At the rear of a 570 kg tracked robot, this part closes the base of a tube cage and meets the wall first when the operator backs up. With the sprocket axis as datum, it joins two 33.7 mm tubes that end 70 mm ahead of it and 260 mm above it, over the tracks, 325 mm to each side of the middle; two upright 33.7 mm tubes are welded on top of it 30 mm behind the axis at the same width, and two 40 mm box sections, 132 mm to each side, run back to it and can be trimmed to fit. The tracks reach 140 mm behind the axis, their push against a wall is up to 4 kN, the machine may be 800 mm wide, and ten are made a year.

The part has to continue two round tubes, so it is 33.7 mm tube as well, bent into a U and butt-welded to them. Two bends replace two mitred corners, which would need four cuts and two welds in the very place that gets hit.

Its rear run lies 150 mm behind the axis, so its outer face is at 167 mm, 27 mm beyond the tracks. The bend radius is 80 mm. The bends end 70 mm behind the axis, so the uprights, which reach to 47 mm, stand on straight tube and need only a plain notch.

The wall is 2.6 mm. A 4 kN push midway between the box sections, 264 mm apart, gives 264 N m. On the tube's 1,835 mm³ that is 144 MPa, below the 235 MPa yield of S235.

The model, in OpenSCAD:

```openscad
// Bumper. x runs forward from the sprocket axis, y to the left; z = 0 is the tube's middle, 260 above that axis.

$fn = 96;

TUBE_D = 33.7;
TUBE_T = 2.6;
CAGE_BEND = 80;
CAGE_HALF = 325;
BUMPER_X = -150;
SPLICE_X = 70;
BEND_STEPS = 48;
eps = 0.1;

function heading(a, b) = atan2(b.y - a.y, b.x - a.x);
function along(angle) = [cos(angle), sin(angle)];

// Stations [point, heading] around one corner, from tangent point to tangent point.
function bend(before, corner, after, radius) =
    let (
        a0 = heading(before, corner),
        a1 = heading(corner, after),
        turn = atan2(sin(a1 - a0), cos(a1 - a0)),
        start = corner - radius * tan(abs(turn) / 2) * along(a0)
    )
    [for (k = [0 : BEND_STEPS])
        let (a = a0 + turn * k / BEND_STEPS)
        [start + sign(turn) * radius * [sin(a) - sin(a0), cos(a0) - cos(a)], a]];

// Sweeps a rod through the corner points; both ends run on by extra.
module rod(points, radius, d, extra = 0) {
    last = len(points) - 1;
    a_start = heading(points[0], points[1]);
    a_end = heading(points[last - 1], points[last]);
    stations = [
        [points[0] - extra * along(a_start), a_start],
        for (i = [1 : last - 1])
            each bend(points[i - 1], points[i], points[i + 1], radius),
        [points[last] + extra * along(a_end), a_end]
    ];
    n = $fn;
    rings = len(stations);

    polyhedron(
        points = [
            for (s = stations, j = [0 : n - 1])
                let (t = 360 * j / n, side = d / 2 * cos(t))
                [s[0].x - side * sin(s[1]), s[0].y + side * cos(s[1]), d / 2 * sin(t)]
        ],
        faces = [
            [for (j = [0 : n - 1]) j],
            for (i = [0 : rings - 2], j = [0 : n - 1])
                let (a = i * n + j, b = i * n + (j + 1) % n)
                each [[a, a + n, b + n], [a, b + n, b]],
            [for (j = [n - 1 : -1 : 0]) (rings - 1) * n + j]
        ],
        convexity = 6
    );
}

// Sweeps a tube through the corner points, with one bend radius.
module bent(points, radius, d, wall) {
    difference() {
        rod(points, radius, d);
        rod(points, radius, d - 2 * wall, extra = eps);
    }
}

BUMPER_PATH = [
    [SPLICE_X, -CAGE_HALF],
    [BUMPER_X, -CAGE_HALF],
    [BUMPER_X, CAGE_HALF],
    [SPLICE_X, CAGE_HALF]
];

bent(BUMPER_PATH, CAGE_BEND, TUBE_D, TUBE_T);
```
